Each blade of our drone's folding propellers swings on a pivot, and this note is about that pivot. The blade's eye is nylon, 13 mm long, with a bore of 8.1 mm. It sits between an aluminium hub below and an aluminium bridge above, whose facing surfaces must stay 14.75 mm apart when the joint is tight, so that the washers and spring beside the eye keep their set. Round seats, 8 mm across, are sunk in both: 1.5 mm deep in the hub, 1.2 mm in the bridge. An M4 screw runs down through the bridge into the hub.

At 6,000 rpm the blade pulls sideways with 1.9 kN. It must still swing freely when the screw is tight. Spray reaches it. There are twelve in a drone and we build 40 drones a year.

An M4 screw alone would bend under 1.9 kN, and tightening it would jam the blade. So a sleeve carries the pull and the screw only clamps.

It is 17.45 mm long: 14.75 mm between the faces plus both seats. Hub and bridge close on its ends, which fixes the gap however hard the screw is turned. The outside is 7.95 mm, a close fit in the 8 mm seats, and it leaves the eye 0.15 mm of play. The bore is 4.2 mm for the screw.

The seats hold it at both ends, so each end takes 950 N: 27 MPa of shear on 36 mm². Bending over some 16 mm adds about 100 MPa in the middle, well within 303 stainless.

I turn outside and bore in one chucking, so they run true to each other. The 0.3 mm chamfers lead it into the seats, and passivation keeps the journal from rusting against the nylon.

CAD program (CadQuery, mm):

```python
"""Blade sleeve. The blade turns on it. Its screw clamps it between hub and bridge, whose seats take the blade's pull in double shear."""

import cadquery as cq

FIT = 0.05
CAP_TOP = 40.5
LID_T = 1.5
HUB_Z = CAP_TOP + LID_T
HUB_H = 8
EYE_T = 13
BLADE_PIN_D = 8
BLADE_PIN_BORE = 4.2
BLADE_PIN_SEAT = 1.5
BRIDGE_SEAT = 1.2
BLADE_WASHER = (8.2, 16, 0.5)  # bore, outside, thickness
BLADE_DISC, BLADE_SET = (8.2, 16, 0.4, 0.9), 0.15  # bore, outside, thickness, free height; set to 90 N, with room for the wet nylon to swell
BLADE_Z = HUB_Z + HUB_H + BLADE_WASHER[2] + EYE_T / 2
DISC_Z = BLADE_Z + EYE_T / 2 + BLADE_WASHER[2]
BRIDGE_Z = DISC_Z + BLADE_DISC[3] - BLADE_SET
SLEEVE_Z = HUB_Z + HUB_H - BLADE_PIN_SEAT
SLEEVE_L, SLEEVE_R = BRIDGE_Z + BRIDGE_SEAT - SLEEVE_Z, (BLADE_PIN_D - FIT) / 2

result = (
    cq.Workplane("XY")
    .circle(SLEEVE_R)
    .extrude(SLEEVE_L)
    .edges("%CIRCLE")
    .chamfer(0.3)
    .faces(">Z")
    .workplane(origin=(0, 0, SLEEVE_L))
    .hole(BLADE_PIN_BORE)
)
```
